The camera of a sewer crawler has its electronics between two round end pieces. This part covers them and keeps water out. It goes on last, from the rear, over the wired electronics. Distances run rearward from the front end piece's shoulder.

- Both end pieces have spigots 44.95 mm across, with O-rings of 1.5 mm cord at 3 mm and 108 mm.
- The rear spigot ends at 116.5 mm. It has two M2.5 threads, above and below, at 111 mm, for countersunk screws.
- The whole camera slides through a 50.8 mm bore in the hull, and a wall stands at 117 mm.
- Pressure: 35 m of water, 0.345 MPa, from outside.
- It lies in sewage and is taken out often.
- 200 a year.

Standing in sewage and sliding through a metal bore would wear off any coating, so the tube is bare 316 stainless. It is turned from tube stock of 44.45 mm bore, which leaves little to cut.

The bore is 45 mm, for a slip fit on the spigots. The outside is 50.6 mm, 0.2 mm under the hull's bore. The 2.8 mm wall between them has little to do: 0.345 × 25.3/2.8 = 3 MPa at 35 m. It does give the screw heads enough depth.

The tube is 115 mm long. It starts 0.05 mm behind the shoulder and ends 1.5 mm short of the rear spigot's end. Its ends are chamfered by 0.5 mm, at 45°. Only the bore's front end differs, as 45° is too steep there. It is pushed over both O-rings, which stand 42.7 + 2 × 1.5 = 45.7 mm across in their grooves, and the edge of such a chamfer can nick them and let water in. So it has a lead-in 1.1 mm long at 20° to the axis, with its inner edge polished smooth; it opens the mouth to 45.8 mm. It ends 1.15 mm behind the shoulder, so the front O-ring at 3 mm seals on the full bore. The two screw holes lie behind the rear O-ring, so they need no seal. Their countersinks are 0.3 mm deeper than the heads, so nothing stands proud to scratch the hull's bore.

The model, in OpenSCAD:

```openscad
// Barrel tube, along z, which runs rearward. The front end piece's shoulder is at z = -153; TUBE_Y and TUBE_SCREW_Y are places along z.

$fn = 192;

SCREW_D = 2.5;
CLEAR = 2.9;  // ISO 273 medium
SLIP = 0.05;  // play of a slip fit, taken off the shaft
EDGE = 0.5;  // chamfers at the ends
BARREL_D = 50.8;
TUBE_Y = [-153, -38];
TUBE_D = BARREL_D - 0.2;
TUBE_BORE = 45;
FUNNEL = [45.8, 1.1];  // mouth and length of the lead-in that eases the bore over the O-rings, 20 degrees to the axis
TUBE_SCREW_Y = -42;
TUBE_SINK = 0.3;
eps = 0.01;

// A hole down from z = 0, with a 90 degree countersink.
module drilled(d, depth, lead) {
    rotate_extrude()
        polygon([
            [0, eps],
            [d / 2 + lead, eps],
            [d / 2 + lead, 0],
            [d / 2, -lead],
            [d / 2, -depth],
            [0, -depth]
        ]);
}

module tube_screws(radius) {
    for (way = [-1, 1])
        translate([0, way * radius, TUBE_SCREW_Y])
            rotate([-way * 90, 0, 0])
                children();
}

module tube_body() {
    start = TUBE_Y[0] + SLIP;
    end = TUBE_Y[1];
    rotate_extrude()
        polygon([
            [TUBE_D / 2 - EDGE, start],
            [TUBE_D / 2, start + EDGE],
            [TUBE_D / 2, end - EDGE],
            [TUBE_D / 2 - EDGE, end],
            [TUBE_BORE / 2 + EDGE, end],
            [TUBE_BORE / 2, end - EDGE],
            // the lead-in; its inner edge is polished smooth
            [TUBE_BORE / 2, start + FUNNEL[1]],
            [FUNNEL[0] / 2, start]
        ]);
}

difference() {
    tube_body();
    tube_screws(TUBE_D / 2)
        drilled(CLEAR, 4, lead = (2.24 * SCREW_D - CLEAR) / 2 + TUBE_SINK);
}
```
